A 400 A service cable ends in this terminal. Electricians learn only on site whether the cable comes from above or below, and must be able to lay it in from the front without unbolting anything.

Datum (mm): midway between two M10 studs, 25.4 apart in x, on a copper bus whose face is z = 0 and which spans y = ±20.

- The nuts and stud ends reach z = 25.
- An insulating deck at z = 20 runs from y = 32 to 88, between cheeks 51 apart, with M8 inserts at x = ±15.5, y = 43.
- Cable: 1/0 AWG to 750 kcmil, along y.
- A loose cap, 35 x 35 x 14, carries the M24 wire screw, tightened to 56.5 N m. It must slide in along y and be held against the screw's thrust.
- In a fault the cable pulls sideways with about 8 kN.
- Needed: 9,000 a year.

The side view is constant across the width, so I extrude it in 6061-T6 and saw it 50 mm long, to fit between the cheeks. The cable's way is then machined across.

A 10 mm tang lies on the bus, steps up 20 mm to the deck and is bolted there too, so the deck and its cheeks take the fault's pull and the studs don't take it alone. The seat is 27 mm wide and its bottom lies at z = 34.5, which lets a cable from below pass 9.5 mm over the studs. It is open to the front.

A slot of 36 x 14.5 mm takes the cap under two lips 7 mm thick. The screw thrusts with about 56.5 / (0.2 x 0.024) = 11.8 kN, half on each side wall. Each wall is 7 x 35 mm: 24 MPa of pull and, with the load 6 mm off its middle, 124 MPa of bending. That suits this alloy. The lug is tinned.

The model, in CadQuery:

```python
"""Line lug. Lay-in, sawn to width: the tang's holes lie on y = 0, and its step on the insulating deck. A cable from above or below is laid in from the front."""

import cadquery as cq

SIDES = (-1, 1)
CLEAR = {4: 4.5, 5: 5.5, 6: 6.6, 8: 9, 10: 10.5}
BUS_W = 40
LINE_LUG_W, LINE_LUG_L, LINE_LUG_TOE, LINE_LUG_BLOCK, LINE_LUG_H, LINE_LUG_TANG = 50, 100, 12, 35, 93, 10
LINE_LUG_STUDS, LINE_LUG_STEP = 25.4, 20
LINE_LUG_BORE = 27
LINE_LUG_BORE_Z = 48
LINE_LUG_FAR = LINE_LUG_L - LINE_LUG_TOE
LINE_LUG_BOLTS = [(i * 15.5, 43) for i in SIDES]
LUG_CAP_Z = 86
LUG_CAP_SLOT = (36, 14.5)
LUG_CORNER = 0.8


def line_studs(lug_x):
    return [(lug_x + i * LINE_LUG_STUDS / 2, 0) for i in SIDES]


edge, face, shelf, (slot_w, slot_h) = BUS_W / 2, LINE_LUG_FAR - LINE_LUG_BLOCK, LINE_LUG_STEP + LINE_LUG_TANG, LUG_CAP_SLOT
section = [
    (-LINE_LUG_TOE, 0),
    (edge + LINE_LUG_TANG, 0),
    (edge + LINE_LUG_TANG, LINE_LUG_STEP),
    (LINE_LUG_FAR, LINE_LUG_STEP),
    (LINE_LUG_FAR, LINE_LUG_H),
    (face, LINE_LUG_H),
    (face, shelf),
    (edge, shelf),
    (edge, LINE_LUG_TANG),
    (-LINE_LUG_TOE, LINE_LUG_TANG),
]
bore_r = LINE_LUG_BORE / 2
way = (
    cq.Workplane("XZ", origin=(0, face, 0))
    .moveTo(-bore_r, LINE_LUG_BORE_Z)
    .threePointArc((0, LINE_LUG_BORE_Z - bore_r), (bore_r, LINE_LUG_BORE_Z))
    .lineTo(bore_r, LUG_CAP_Z - slot_h)
    .lineTo(slot_w / 2, LUG_CAP_Z - slot_h)
    .lineTo(slot_w / 2, LUG_CAP_Z)
    .lineTo(bore_r, LUG_CAP_Z)
    .lineTo(bore_r, LINE_LUG_H)
    .lineTo(-bore_r, LINE_LUG_H)
    .lineTo(-bore_r, LUG_CAP_Z)
    .lineTo(-slot_w / 2, LUG_CAP_Z)
    .lineTo(-slot_w / 2, LUG_CAP_Z - slot_h)
    .lineTo(-bore_r, LUG_CAP_Z - slot_h)
    .close()
    .extrude(-LINE_LUG_BLOCK)
)
studs = cq.Workplane("XY").pushPoints(line_studs(0)).circle(CLEAR[10] / 2).extrude(LINE_LUG_TANG)
bolts = (
    cq.Workplane("XY", origin=(0, 0, LINE_LUG_STEP))
    .pushPoints(LINE_LUG_BOLTS)
    .circle(CLEAR[8] / 2)
    .extrude(LINE_LUG_TANG)
)
lug = (
    cq.Workplane("YZ")
    .polyline(section)
    .close()
    .extrude(LINE_LUG_W / 2, both=True)
    .edges("|X")
    .fillet(LUG_CORNER)
    .cut(way)
    .cut(studs)
    .cut(bolts)
)

result = lug
```
